Thirty-six crossed rollers, 3 mm in diameter and 2.85 mm long, run on a 35 mm circle in a small actuator's output bearing, and this ring is the rear half of their outer track. From the roller plane rearwards, the front half meets it at 0 and reaches over it for 1.5 mm with a 46.4 mm bore, and a ring gear seats at 3.1 mm and reaches 1.5 mm forward with the same bore; both must lie within 0.01 mm of its axis. Twelve M2 screws pass on a 43 mm circle, eight from 22.5° in steps of 45° and four from 45° in steps of 90°; the inner ring is 34.4 mm across, the output turns at 60 rpm in grease under 200 N axially and 1,163 N radially, applied 12.9 mm ahead of the rollers, and 3,000 rings are needed a year.

The rollers need a hard track, so the ring is 100Cr6: turned from tube, drilled while soft, hardened to 60 HRC and ground.

The track is a 45° cone that opens to 39.24 mm at the roller plane. The bore behind it is 35.6 mm, 0.6 mm clear of the inner ring on the radius.

One ground outside diameter of 46.394 mm centres both neighbours. With 0.006 mm of play in each, no second pilot adds its own error. The front face is ground to set the bearing's preload, since taking metal off it brings the two half-tracks together.

The screw holes are 2.2 mm. They leave 0.78 mm to the edge of the track and 0.6 mm to the outside, so there is no room for larger screws on this circle.

The part in CadQuery (millimetres):

```python
"""Rear outer race."""

import math
import cadquery as cq

REGISTER = 0.006  # play of the ground and fine-bored pilots that centre the gear, taken off the shaft
CLEARANCE = {2: 2.2, 2.5: 2.9, 3: 3.4}
ROLLER_Z = 12.9  # plane of the rollers
LENGTH = 48.5
RING_SCREWS = 8
RING_PCD = 43
RING_SCREW_START = 180 / RING_SCREWS
CLOSING_SCREWS = 4
ROLLER_PCD = 35
ROLLER_D = 3
RACE_GAP = 0.6
REAR_RING_D, REAR_RING_END_Z = 46.4, 16  # one ground diameter centres both the front race and the ring gear
RACE_V = ROLLER_D * math.sqrt(2)  # diagonal of the rollers' square track
OUTER_RACE_D = ROLLER_PCD + RACE_GAP
RACE_HALF_W = (RACE_V - RACE_GAP) / 2
REAR_RING_SECTION = [
    (ROLLER_PCD + RACE_V, ROLLER_Z), (REAR_RING_D - REGISTER, ROLLER_Z, 0.2), (REAR_RING_D - REGISTER, REAR_RING_END_Z, 0.2),
    (OUTER_RACE_D, REAR_RING_END_Z, 0.2), (OUTER_RACE_D, ROLLER_Z + RACE_HALF_W)]


def polar(radius, angle):
    return radius * math.cos(math.radians(angle)), radius * math.sin(math.radians(angle))


def bolt_circle(pcd, count, start=0):
    return [polar(pcd / 2, start + k * 360 / count) for k in range(count)]


RING_PLACES = bolt_circle(RING_PCD, RING_SCREWS, RING_SCREW_START)
CLOSING_PLACES = bolt_circle(RING_PCD, CLOSING_SCREWS, 45)


def chamfered(corners):
    """The points of a closed turned section, with its chamfers worked out."""
    points = []
    for k, (d, z, *chamfer_size) in enumerate(corners):
        if not chamfer_size:
            points.append((d, z))
            continue
        for other_d, other_z, *_ in (corners[k - 1], corners[(k + 1) % len(corners)]):
            share = chamfer_size[0] / math.hypot((other_d - d) / 2, other_z - z)
            points.append((d + share * (other_d - d), z + share * (other_z - z)))
    return points


def half_section(corners):
    return cq.Workplane("XZ").polyline([(d / 2, z) for d, z in chamfered(corners)]).close()


ring = half_section(REAR_RING_SECTION).revolve(360, (0, 0, 0), (0, 1, 0))
screw_holes = (
    cq.Workplane("XY")
    .pushPoints(RING_PLACES + CLOSING_PLACES)
    .circle(CLEARANCE[2] / 2)
    .extrude(LENGTH)
)

result = ring.cut(screw_holes)
```
